We need the block that the punch tubes land on in a pair of leather punch pliers. It is fixed for life to the jaw, a folded steel channel 12 mm wide outside and 9 mm inside. The channel's back is 1.5 mm thick, flat over the middle 6 mm of its width, and has a 4 mm hole.

Hardened tubes with sharp ring edges, 2.1 to 4.6 mm across, come down square on the hole's axis and must stop 3 mm from the jaw's outer face. The hardest cut is 700 N. The tubes can't be resharpened easily, so their edges must survive thousands of landings. They may land up to 1 mm off centre. Quantity: 200,000 a year.

The edge has to outlast the block, so the block must be the softer of the two. I choose brass C260, which also heads well cold. The first blow extrudes the stem from wire and the second upsets the flat head.

The head is 9 mm across and 3 mm high. With its edge rounded by 0.5 mm, 8 mm of flat is left. A 4.6 mm tube landing 1 mm off centre still has 0.7 mm to spare. The head overhangs the flat of the jaw a little, but about 37 mm² still bears, so 700 N presses with only 19 MPa.

The 3.9 mm stem passes the 4 mm hole and is staked inside the channel to a low tail, 5.5 mm across, which fits on the 6 mm flat. The cut pushes the head onto its seat, so the tail only has to keep the anvil from dropping out.

The part in FreeCAD (millimetres):

```python
"""Anvil."""

import math

import FreeCAD as App
import Part
from FreeCAD import Vector

SHEET = 1.5
FIT = 0.1  # comes off the hole's diameter to give the stem's
ANVIL_D, ANVIL_H, ANVIL_EDGE = 9, 3, 0.5
ANVIL_HOLE, ANVIL_TAIL = 4, (5.5, 1.2, 0.3)

# The domed tail: its radius, the height of its dome and the ball it is cut from
radius, height = ANVIL_TAIL[0] / 2, ANVIL_TAIL[1] - ANVIL_TAIL[2]
ball = (radius ** 2 + height ** 2) / (2 * height)
half_angle = math.asin(radius / ball) / 2
tip = -SHEET - ANVIL_TAIL[1]
shank = (ANVIL_HOLE - FIT) / 2

outline = Part.makePolygon([
    Vector(0, 0, tip),
    Vector(0, 0, ANVIL_H),
    Vector(ANVIL_D / 2, 0, ANVIL_H),
    Vector(ANVIL_D / 2, 0, 0),
    Vector(shank, 0, 0),
    Vector(shank, 0, -SHEET),
    Vector(radius, 0, -SHEET),
    Vector(radius, 0, -SHEET - ANVIL_TAIL[2]),
])
dome = Part.Arc(
    Vector(radius, 0, -SHEET - ANVIL_TAIL[2]),
    Vector(ball * math.sin(half_angle), 0, tip + ball * (1 - math.cos(half_angle))),
    Vector(0, 0, tip),
).toShape()
profile = Part.Face(Part.Wire(outline.Edges + [dome]))

anvil = profile.revolve(Vector(0, 0, 0), Vector(0, 0, 1), 360)
top = max(anvil.Faces, key=lambda face: face.CenterOfMass.z)
anvil = anvil.makeFillet(ANVIL_EDGE, top.Edges)

result = anvil
Part.show(result)
```
